Coils of four 0.65 mm enamelled wires are wound tightly over the teeth of a motor core, and this part keeps them off the sharp steel at the core's end faces. From the core's centre, the slots start at 33 mm radius and the tooth heads at 47.8 mm. The 27 teeth are 4.3 mm wide, with 0.15 mm of epoxy on each slot wall, and a round flange of 31.3 mm radius stands inside them at one end. The winding is switched off at 130 °C. One is needed at each end of the core, 12,000 a year.

Only the end faces need cover, since the slots already have their epoxy. A flat plate does it, and a steel-rule die cuts one in a single stroke. I use 1 mm PET: it spaces the wire off the tooth's edge and is usable to about 130 °C, with nothing to spare.

The plate is a thin ring with 27 fingers. Each finger is 4.6 mm wide, the tooth plus both coats, so the wire bends over plastic and the slot stays open. The fingers end at 48 mm radius, just over the tooth heads. The inner edge, at 31.4 mm, clears the flange by 0.1 mm, which at that end also centres the plate while the coils are wound. That leaves a band about 1.8 mm wide to tie the fingers together. Once wound, the coils hold it down.

CAD program (build123d, mm):

```python
"""End insulator."""

from math import cos, radians, sin
from build123d import *

SLOTS = 27
STATOR_R = 50
SLOT_FOOT = 33
TOOTH_W = 4.3
INSULATOR_T = 1
INSULATOR_RI = 31.4
INSULATOR_RO = 48
LINER = 0.15


def mirrored(points):
    """A closed outline from its half with the second coordinate positive."""
    return points + [(a, -b) for a, b in reversed(points) if b]


def slot_side(along, tooth=TOOTH_W):
    """A point on the flank of the slot that lies on +x, so far out along its tooth."""
    half = radians(180 / SLOTS)
    return along * cos(half) + tooth / 2 * sin(half), along * sin(half) - tooth / 2 * cos(half)


tooth = TOOTH_W + 2 * LINER
with BuildPart() as plate:
    with BuildSketch():
        Circle(INSULATOR_RO)
        Circle(INSULATOR_RI, mode=Mode.SUBTRACT)
        with PolarLocations(0, SLOTS):
            Polygon(*mirrored([slot_side(SLOT_FOOT + LINER, tooth), slot_side(STATOR_R, tooth)]), align=None, mode=Mode.SUBTRACT)
    extrude(amount=INSULATOR_T)

result = plate.part
```
